- Main landing gear spring of a 22 kg target drone: both legs, from belly to wheels.
- Datum: midplane, and the underside of the belly plate. That plate supports about 60 mm to each side.
- Bolts into the plate: M6, at 20 and 42 mm each side, the two pairs 20 mm apart fore and aft.
- Each wheel runs on a stub axle with an M8 thread and a 19 mm collar. Its axis is 160 mm below the datum; the wheel's middle is about 260 mm from the midplane. Wheels are 230 mm across.
- Hard landing: 1,000 N up on each wheel and 250 N sideways at the ground, without lasting bend.
- The shop cannot laminate, and cannot anneal or age aluminium.
- Grass, mud, many landings; 150 a year.

Where the flat seat ends, 59 mm out, the moment is 1,000 × 202 + 250 × 270 = 269 N m. A section of 39 × 10 mm sees 414 MPa. That rules out 6061-T6, which yields near 275, and leaves 7075-T6 at about 500. In 9 mm plate the stress would be 511 MPa.

Hard 7075 cracks in tight bends. I roll both bends, 30 and 60 degrees, to an inside radius of 95 mm, so the outer fibre stretches by 10 / 200 = 5 per cent. The blank is laser cut with its length along the grain, and its edges are dressed before rolling.

The load falls toward the wheel, so each leg tapers to 26 mm; the lower bend starts at 285 MPa. The feet are 19 mm flats that seat the axle's collar.

The bolt holes are staggered, so no section loses more than one. At the outer holes the stress depends on how well the bolts clamp, and a drop test must show it.

CAD program (build123d, mm):

```python
"""Gear bow. The midplane is x = 0, y points forward, and the underside of the belly plate lies at z = 10."""

from build123d import *

SIDES = (-1, 1)  # left, right
UP = (Align.CENTER, Align.CENTER, Align.MIN)
DOWN = (Align.CENTER, Align.CENTER, Align.MAX)


def prism(face, way, start, end):
    """The face, drawn out along a direction from one distance to another."""
    return Solid.extrude(face.moved(Pos(Vector(way) * start)), Vector(way) * (end - start))


def outline(corners, plane=Plane.XY):
    """A face through corners (u, v) or (u, v, radius)."""
    face = Face(Wire.make_polygon([c[:2] for c in corners]))
    for c in corners:
        if len(c) > 2:
            face = face.fillet_2d(c[2], [face.vertices().sort_by_distance((c[0], c[1], 0))[0]])
    return plane * (face if face.normal_at().Z > 0 else -face)


def folded(runs, t):
    """A strip that runs along +x with its underside on z = 0: each run is (length, width at its end) or (angle up, radius, width).
    Gives its solids, and the place at the start of each run and at the end."""
    solids, places, wide = [], [Location()], runs[0][-1]
    for run in runs:
        if len(run) == 2:
            flat = outline([(0, -wide / 2), (run[0], -run[1] / 2), (run[0], run[1] / 2), (0, wide / 2)])
            solids.append(places[-1] * prism(flat, (0, 0, 1), 0, t))
            places.append(places[-1] * Pos(run[0], 0, 0))
        else:
            centre = t + run[1] if run[0] > 0 else -run[1]
            section = outline([(-wide / 2, 0), (wide / 2, 0), (wide / 2, t), (-wide / 2, t)], Plane.YZ)
            solids.append(places[-1] * Solid.revolve(section, abs(run[0]), Axis((0, 0, centre), (0, -run[0], 0))))
            places.append(places[-1] * Pos(0, 0, centre) * Rot(0, -run[0], 0) * Pos(0, 0, -centre))
        wide = run[-1]
    return solids, places


def drilled(piece, holes):
    with BuildPart() as done:
        add(piece)
        for place, d, depth in holes:
            with Locations(place * Pos(0, 0, 3)):
                Cylinder(d / 2, depth + 3, align=DOWN, mode=Mode.SUBTRACT)
            with Locations(place * Pos(0, 0, -depth) * Rot(180, 0, 0)):
                Cone(d / 2, 0, 0.3 * d, align=UP, mode=Mode.SUBTRACT)
    return done.part


GEAR_T = 10
GEAR_FOOT_R = 5
GEAR_BEND_R, GEAR_LEG_SLOPE = 95, 30
GEAR_RUNS = [(59, 39), (-GEAR_LEG_SLOPE, GEAR_BEND_R, 39), (93, 26), (GEAR_LEG_SLOPE - 90, GEAR_BEND_R, 26), (19, 26)]  # from the centre line out
GEAR_BOLTS = [(x, side * y) for x, y in ((-10, 20), (10, 42)) for side in SIDES]  # staggered, so that no section has two holes
GEAR_PLACES = folded(GEAR_RUNS, GEAR_T)[1]
AXLE = GEAR_PLACES[-1] * Pos(-10, 0, GEAR_T)
AXLE_D = 8
GEAR_HOLES = [*((Pos(y, -x, GEAR_T), 6.6, GEAR_T + 1) for x, y in GEAR_BOLTS), *((Rot(0, 0, turn) * AXLE, AXLE_D + 0.2, GEAR_T + 1) for turn in (0, 180))]

with BuildPart() as leg:
    add(folded(GEAR_RUNS, GEAR_T)[0])
    fillet(leg.edges().filter_by(Axis.X).group_by(Axis.Z)[0], GEAR_FOOT_R)
with BuildPart() as bow:
    add([leg.part, Rot(0, 0, 180) * leg.part])

result = drilled(bow.part, GEAR_HOLES)
```
